The robot wears a bow tie, and a camera looks out through its knot. Design the knot. It must also hold the tie in place on the chest.

The holes and the glass are on one axis. The tie is 2 mm thick, slightly curved, with a 20.2 mm hole, and is bonded to the chest. Behind it lies the chest panel, 3 mm thick, with a 20.5 mm hole. The camera's eye behind them is 11 mm across and needs a clear view. Its face is 12 mm behind the front of the tie, and its middle is 1.2 mm lower than the middle of the hole there. It looks level, while the axis of the holes leans up by 12° toward the front. A cover glass, 17.8 mm across and 1 mm thick, closes the front and should sit below the surface, where cloths and fingers don't scratch it.

The tie is about 37 mm high at the middle. The knot should look black and solid, and there is no room behind the chest panel for anything of yours. We need 300 a year.

The holes and the glass lie on one axis, so this is a turned part. Black ABS bar suits it: it is coloured right through, bonds well to its neighbours, and needs no mould for 300 pieces.

The head is 30 mm across and 4 mm high, which stays inside the 37 mm of the tie. A 2 mm chamfer softens its edge. A 20 mm spigot behind it is 3.8 mm long. It passes the 2 mm tie and reaches into the hole of the chest panel, so it centres one on the other and still ends inside the panel's wall. A round spigot can't stop the tie from turning or coming off; the tie's bond to the chest does that.

The bore is 16 mm, 5 mm wider than the camera's eye. In front it widens to 18 mm for the glass, to a depth of 2.5 mm. The glass rests on a ledge 1 mm wide and lies 1.5 mm below the face.

The bore needs this width because it leans by 12° to the camera's view. At 14 mm the ledge would cover the lowest 0.2 mm of the eye even straight ahead; 16 mm clears the eye by 0.8 mm and leaves a spigot wall of 2 mm. From its middle the eye sees about 28° to each side and 21° down; a camera with a wider field must stand closer to the panel.

CAD program (build123d, mm):

```python
"""Knot."""

from build123d import *

ABOVE, BELOW = (Align.CENTER, Align.CENTER, Align.MIN), (Align.CENTER, Align.CENTER, Align.MAX)
KNOT_D = 30
KNOT_BORE = 16  # it leans to the camera's view; at 14 the ledge would cover the foot of the eye
KNOT_SPIGOT = 20
LENS_D = 18
KNOT_H, KNOT_CHAMFER, LENS_SEAT, SPIGOT_L = 4, 2, 2.5, 3.8  # the spigot passes the tie and enters the chest panel

with BuildPart() as knot:
    Cylinder(KNOT_D / 2, KNOT_H, align=ABOVE)
    chamfer(knot.edges().sort_by(Axis.Z)[-1], KNOT_CHAMFER)
    Cylinder(KNOT_SPIGOT / 2, SPIGOT_L, align=BELOW)
    with Locations((0, 0, KNOT_H)):
        CounterBoreHole(KNOT_BORE / 2, LENS_D / 2, LENS_SEAT)

result = knot.part
```
